Along the front of a flail mower hangs a curtain that lets growth in and stops stones thrown at up to 34 m/s. This piece is one section of it. It hangs on a 10 mm rod at 100 mm pitch, with a washer or a hanger, up to 2 mm thick, between neighbours, and must swing inward freely and fall back by its own weight. From the rod's axis, the hood's shelf is 19 mm above, its front lip 16 mm ahead, and the blades pass 183 mm behind. The curtain should reach at least 90 mm below the rod. It is wet and scratched by brush all its life. There are 13 in a mower, so 13,000 a year.

At 13,000 a year a progressive die pays, and it can form the hinge too, so the flap is one stamping with no welded eye. The strip is galvanised DX51D, 1.9 mm thick, which needs no coating afterwards.

The top is curled through 270° at 5.6 mm inside radius. That gives the 10 mm rod 1.2 mm of play, so dirt does not bind it, while the mouth left open is too narrow for the rod to slip out. Outside, the curl is 7.5 mm in radius and turns clear of shelf and lip.

The flap is 97.4 mm wide, which leaves 0.6 mm beside each washer, and hangs 100 mm down. It weighs about 190 g, enough to bring it back.

Four pressed strokes, 1 mm high, form a zigzag that stiffens the sheet. They stand apart from each other, and over 20 mm clear of the side edges and the curl. Resistance to stones is still to be tested.

The part in OpenSCAD (millimetres):

```openscad
// Flap. Y points up and Z to the mower's front; the rod's axis runs along X at Y = 0, Z = -5.6.

$fn = 96;

THIN = 1.9;
FLAP_PITCH = 100;
FLAP_GAP = 2.6;
FLAP_DROP = 100;
CURL_R = 5.6;
FLAP_RIB_W = 4;
FLAP_RIB_H = 1;
FLAP_RIBS = [[[24, -80], [24, -28]], [[15, -28], [4.5, -56]]];  // the zigzag rib is four strokes that stand apart
eps = 0.01;

// A pressed rib with round ends and walls at 45 degrees.
// Its foot runs on by eps below Z = 0.
module rib(ends, width, height) {
    hull()
        for (p = ends)
            translate([p.x, p.y, -eps])
                cylinder(h = height + eps, r1 = width / 2 + height + eps, r2 = width / 2);
}

// Points of an arc about the rod's axis, in the flap's profile.
function curl(r, start, end, steps = 72) = [
    for (i = [0 : steps])
        let (a = start + (end - start) * i / steps)
            [r * cos(a), -CURL_R + r * sin(a)]
];

module plain_flap(width) {
    outer = CURL_R + THIN;
    rotate([90, 0, 90])
        linear_extrude(height = width, center = true)
            polygon(concat(
                [[-FLAP_DROP, 0]],
                curl(CURL_R, 90, -180),
                curl(outer, -180, 90),
                [[-FLAP_DROP, THIN]]
            ));
}

FLAP_STROKES = [
    for (ends = FLAP_RIBS, s = [-1, 1])
        [for (p = ends) [s * p.x, p.y]]
];

module flap_ribs() {
    for (ends = FLAP_STROKES)
        rib(ends, FLAP_RIB_W, FLAP_RIB_H);
}

difference() {
    union() {
        plain_flap(FLAP_PITCH - FLAP_GAP);
        translate([0, 0, THIN]) flap_ribs();
    }
    flap_ribs();
}
```
